- The smiling mouth of a toy robot: a key that a baby presses, lit from behind by a lamp.
- Datum: centre of the key pad on the circuit board's front face; X across, Y up, Z forward.
- Key pad: top at Z 5, 5.2 mm wide, works at 1.6 N and returns the key.
- Face mask: an opening 16.3 mm wide along an arc through (-26, 4.5), (0, 0) and (26, 4.5), narrowing 1 degree a side forward. Its inner rim is at Z 2.3 and its curved outside about Z 16 at the middle.
- Travel: 0.8 mm, then a firm stop.
- Must not come out forward, even when pulled or bitten.
- Indoors, with dribble and drops.
- 50,000 a year.

The key has to pass light, survive biting and stay in the face. Tinted PC does the first two, and it is moulded with the parting at a hidden flange.

That flange is 1.8 mm wide and 1.5 mm thick, larger than the mask's opening, so the mouth can only go in from behind. It rests on the inner rim at Z 2.3, which leaves 0.8 mm to the board. The board ends the stroke, and a hard push doesn't crush the pad.

The cap is a 15.5 mm wide slot on the same arc, with about 0.3 to 0.4 mm of room a side so that it slides without jamming. Its front follows the face and stands about 1.6 mm proud, with rounded edges, so that a finger finds it. The walls are 1.8 mm throughout for even light. A small post inside reaches to Z 4.8 and preloads the pad by 0.2 mm, so the mouth doesn't rattle.

The model, in CadQuery:

```python
"""Mouth, drawn in the head's frame: the brief's datum is at (0, 56, 25), and the seam between the head's front and back shells is at Z = 0."""

from math import cos, hypot, radians, sin, tan
import cadquery as cq

DRAFT = 0.7
LEAST_DRAFT = 0.55
ROOT, RIB_ROOT = 1, 0.6  # inside corners between walls, and at the foot of ribs and bosses
HEAD_X, HEAD_Y, HEAD_UP, HEAD_DOWN = 107, 97, 95, 76
FACE_H = 46
GRILLE_T = 1.6
MOUTH_Y, MOUTH_END, MOUTH_W = 56, (26, 60.5), 15.5
LENS_WALL, LENS_FLANGE, KEY_TRAVEL = 1.8, 1.5, 0.8
KEY_H = 5
FACE_BOARD_TOP = 25
KEY_PRELOAD = 0.2
LENS_SEAT = FACE_BOARD_TOP + KEY_TRAVEL + LENS_FLANGE


def lean(height, draft=DRAFT):
    return abs(height) * tan(radians(draft))


def squircle(angle, n):
    """A point on a rounded square: n = 2 is a circle."""
    c, s = cos(radians(angle)), sin(radians(angle))
    r = (abs(c) ** n + abs(s) ** n) ** (-1 / n)
    return r * c, r * s


def loop(points):
    edge = cq.Edge.makeSpline(points, periodic=True, parameters=list(range(len(points) + 1)))
    return cq.Wire.assembleEdges([edge])


def head_section(u, wall):
    """Lowest and highest Y, and the share of the full height, at the share u of the head's half width."""
    full = lambda n: (1 - abs(u) ** n) ** (1 / n)
    return HEAD_Y - (HEAD_DOWN - wall) * full(2.7), HEAD_Y + (HEAD_UP - wall) * full(2.3), full(2.25)


def dome(height, wall):
    """The head, lofted from ear to ear."""
    rings = []
    for k in range(-10, 11):
        u = squircle(8.3 * k, 2.4)[1]
        low, high, share = head_section(u, wall)
        spots = [squircle(a, 2.25) for a in range(-90, 270, 12)]
        rings.append(loop([
            cq.Vector(
                u * (HEAD_X - wall),
                HEAD_Y + c * (high - low) / 2 + c * c * ((high + low) / 2 - HEAD_Y),
                s * share * (height - wall),
            )
            for c, s in spots
        ]))
    return cq.Workplane(obj=cq.Solid.makeLoft(rings))


def mouth_plan(grow, z):
    """The outline of the mouth at height z: a slot along an arc."""
    x, y = MOUTH_END
    rise = y - MOUTH_Y
    bend = (x**2 + rise**2) / (2 * rise)  # radius of the slot's centre line
    centre_y = MOUTH_Y + bend
    r = MOUTH_W / 2 + grow
    length = hypot(x, y - centre_y)
    ux, uy = x / length, (y - centre_y) / length
    outer = (x + r * ux, y + r * uy)
    inner = (x - r * ux, y - r * uy)
    tip = (x - r * uy, y + r * ux)
    return (
        cq.Workplane("XY", origin=(0, 0, z))
        .moveTo(-outer[0], outer[1])
        .threePointArc((0, MOUTH_Y - r), outer)
        .threePointArc(tip, inner)
        .threePointArc((0, MOUTH_Y + r), (-inner[0], inner[1]))
        .threePointArc((-tip[0], tip[1]), (-outer[0], outer[1]))
        .close()
        .val()
    )


def prism(grow, z0, z1, draft=DRAFT):
    """The mouth's outline at z0, taken up to z1 with draft."""
    sections = [mouth_plan(grow, z0), mouth_plan(grow - lean(z1 - z0, draft), z1)]
    return cq.Workplane(obj=cq.Solid.makeLoft(sections, True))


low = LENS_SEAT - LENS_FLANGE
pin_z = FACE_BOARD_TOP + KEY_H - KEY_PRELOAD
pin = cq.Workplane(
    obj=cq.Solid.makeCone(1.9, 1.9 + lean(55 - pin_z), 55 - pin_z, cq.Vector(0, MOUTH_Y, pin_z), cq.Vector(0, 0, 1))
)

room = (
    prism(-LENS_WALL, low - 1, 55)
    .intersect(dome(FACE_H, 0.2))
    .edges().filter(lambda e: e.BoundingBox().zmin > low + 1)
    .fillet(ROOT)
    .cut(pin)
    .edges(cq.selectors.BoxSelector((-4, MOUTH_Y - 4, pin_z + 1), (4, MOUTH_Y + 4, 55), boundingbox=True))
    .fillet(RIB_ROOT)
)

result = (
    prism(0, LENS_SEAT, 55, LEAST_DRAFT)
    .intersect(dome(FACE_H, -GRILLE_T))
    .edges().filter(lambda e: e.BoundingBox().zmin > LENS_SEAT + 0.5)
    .fillet(1.3)
    .union(prism(1.8, low, LENS_SEAT))
    .cut(room)
)
```
